Background: a spring cylinder balances the shoulder of a heavy robot. It swings on two trunnion pins, and one bracket on each side holds a pin to the iron column. One design should serve both sides, 3,000 a year.

Take the pin's axis as datum, with "ahead" toward the robot's arm.
- Column: a milled land 190 mm below the axis, from 152 mm behind to 192 mm ahead, 44 mm wide outward from the bracket's inner face. It has M20 threads, 34 mm deep, 128 mm behind and 168 mm ahead.
- Pin: 39.96 mm across, put in from outside. Its 68 mm head is held by three M6 screws on a 54 mm circle.
- Cylinder: its face runs 2.5 mm from the bracket's inner face. It pulls on the pin through a bush, whose middle is 11.5 mm from that inner face.
- Load: 22 kN per bracket, pulling ahead, between 7° below and 21° above level, on every swing.
- The top takes an M20 lifting eye with a 30 mm shank, for 610 kg.

The pin's seat, the screws and the eye lie in one plane, so the bracket is a single flame-cut plate of S355, 40 mm thick, with no weld to fatigue. The thickness comes from the M20 screws: their 22 mm holes run down through the plate's edge and leave 9 mm on each side.

The foot is 340 mm long and 30 mm high at its ends, and the plate tapers from there to a 74 mm top, 110 mm above the pin. Tipping about the front toe, the pull loads the rear screw with about 17 kN, which is little for an M20. On the bare edge that screw's 30 mm head wouldn't sit flat: it reaches 15 mm ahead of the hole's middle, and the flat ends at just under 13 mm, where the 14 mm corner radius begins. So both screw holes have a spotface 33 mm across and 1 mm deep. That leaves 29 mm of foot under the heads, and an M20 × 60 reaches 31 mm into the column's 34 mm of thread.

The pin's seat is bored 40 H7 right through; 22,000 / (40 × 40) = 13.8 MPa on it on average. The cylinder pulls 31.5 mm from the plate's middle, so the inner edge takes 13.8 × (1 + 6 × 31.5 / 40) = 79 MPa, still little for S355. The three M6 threads are tapped in both faces, so the same piece fits left and right. The eye's thread goes into the top edge.

Three 9 mm holes hold the plate on the mill. There the foot's underside and the eye's seat on top, flame-cut with 3 mm to spare, are milled in one clamping with the bore. Left as cut, an underside 0.5 mm out of square across the plate would lean the pin's seat by 0.5 × 190 / 40 = 2.4 mm, nearly the whole gap to the cylinder. The edges are brushed and the piece is painted.

The part in FreeCAD (millimetres):

```python
"""Balancer bracket, lying flat: x runs ahead from the pin's axis, y up from the foot's underside and z through the plate. The pin's axis is at y = 190."""

import math
import FreeCAD as App
import Part
from FreeCAD import Vector

PITCH = {3: 0.5, 4: 0.7, 5: 0.8, 6: 1, 8: 1.25, 10: 1.5, 12: 1.75, 16: 2, 20: 2.5, 24: 3}
CLEARANCE = {3: 3.4, 4: 4.5, 5: 5.5, 6: 6.6, 8: 9, 10: 11, 12: 13.5, 16: 17.5, 20: 22, 24: 26}
EDGE_BREAK = 0.3  # on cut edges that a hand meets

X, Y, Z = Vector(1, 0, 0), Vector(0, 1, 0), Vector(0, 0, 1)


def seat(point, normal, d, depth):
    """A milled face or bore: its floor lies at the point, and it is cleared to depth above it."""
    return Part.makeCylinder(d / 2, depth + 1, point, normal)


def hole(point, normal, d, depth, m=0, thread=0):
    """A drilled hole with its mouth at the point; m and thread are the size and depth of the tapping. Threads are plain, at the major diameter."""
    mouth = [(d / 2, -thread), (m / 2, -thread), (m / 2, 0.5)] if m else [(d / 2, 0.5)]
    profile = [(0, 0.5), (0, -depth - 0.3 * d), (d / 2, -depth), *mouth, (0, 0.5)]
    face = Part.Face(Part.makePolygon([Vector(r, 0, h) for r, h in profile]))
    tool = face.revolve(Vector(0, 0, 0), Z, 360)
    tool.Placement = App.Placement(point, App.Rotation(Z, normal))
    return tool


def polar(r, angle):
    return r * math.cos(math.radians(angle)), r * math.sin(math.radians(angle))


def ring(r, count, start=0):
    return [polar(r, start + 360 * k / count) for k in range(count)]


def tapped(point, normal, m, thread):
    return hole(point, normal, round(m - PITCH[m] + 0.01, 1), thread + 3 * PITCH[m], m, thread)


def clear(point, normal, m, depth):
    return hole(point, normal, CLEARANCE[m], depth + 1)


def outline(points):
    """A face through (x, y) or (x, y, corner radius)."""
    corners = []
    for i, p in enumerate(points):
        corner = Vector(p[0], p[1], 0)
        if len(p) == 2:
            corners.append([corner])
            continue
        radius = p[2]
        before, after = points[i - 1], points[(i + 1) % len(points)]
        u = (Vector(before[0], before[1], 0) - corner).normalize()
        v = (Vector(after[0], after[1], 0) - corner).normalize()
        half = u.getAngle(v) / 2
        setback = radius / math.tan(half)
        middle = corner + (u + v).normalize() * (radius / math.sin(half) - radius)
        corners.append([corner + u * setback, middle, corner + v * setback])

    edges = []
    for i, corner in enumerate(corners):
        edges.append(Part.LineSegment(corners[i - 1][-1], corner[0]).toShape())
        if len(corner) == 3:
            edges.append(Part.Arc(*corner).toShape())
    return Part.Face(Part.Wire(edges))


EYE_M, EYE_SHANK = 20, 30  # DIN 580


def eye_hole(point, normal):
    return tapped(point, normal, EYE_M, EYE_SHANK + 4)


PIVOT = Vector(-385, -300, 660)  # of the counterbalance
SADDLE_Z = 470
BRACKET = 40
BRACKET_SCREWS = [(-128, 0), (168, 0)]
TRUNNION = 40
PIN_SCREWS = ring(27, 3)
BRACKET_OUTLINE = [(-150, 0), (190, 0), (190, 30, 5), (142, 30, 14), (32, 300, 12), (-42, 300, 12), (-104, 30, 14), (-150, 30, 5)]
BRACKET_BORE = [seat(Vector(0, PIVOT.z - SADDLE_Z, -0.5), Z, TRUNNION, BRACKET + 0.5)]
BRACKET_TOOLING = [hole(Vector(x, y, BRACKET), Z, 9, BRACKET + 1) for x, y in [(-60, 45), (95, 45), (0, 120)]]  # hold it on the mill
BRACKET_SPOTS = [seat(Vector(x, 29, BRACKET / 2 + z), Y, 33, 1) for x, z in BRACKET_SCREWS]  # seat the screws' heads clear of the corner radius
BRACKET_HOLES = [*[clear(Vector(x, 30, BRACKET / 2 + z), Y, 20, 30) for x, z in BRACKET_SCREWS],
                 eye_hole(Vector(-5, 300, BRACKET / 2), Y),
                 *[tapped(Vector(x, PIVOT.z - SADDLE_Z + y, z), normal, 6, 12)
                   for normal, z in ((Z, BRACKET), (-Z, 0)) for x, y in PIN_SCREWS]]
cuts = BRACKET_BORE + BRACKET_TOOLING + BRACKET_SPOTS + BRACKET_HOLES

piece = outline(BRACKET_OUTLINE).extrude(Vector(0, 0, BRACKET))
piece = piece.makeChamfer(EDGE_BREAK, [e for e in piece.Edges if e.BoundBox.ZLength < BRACKET / 2])
for tool in cuts:
    piece = piece.cut(tool)

result = piece
Part.show(result)
```
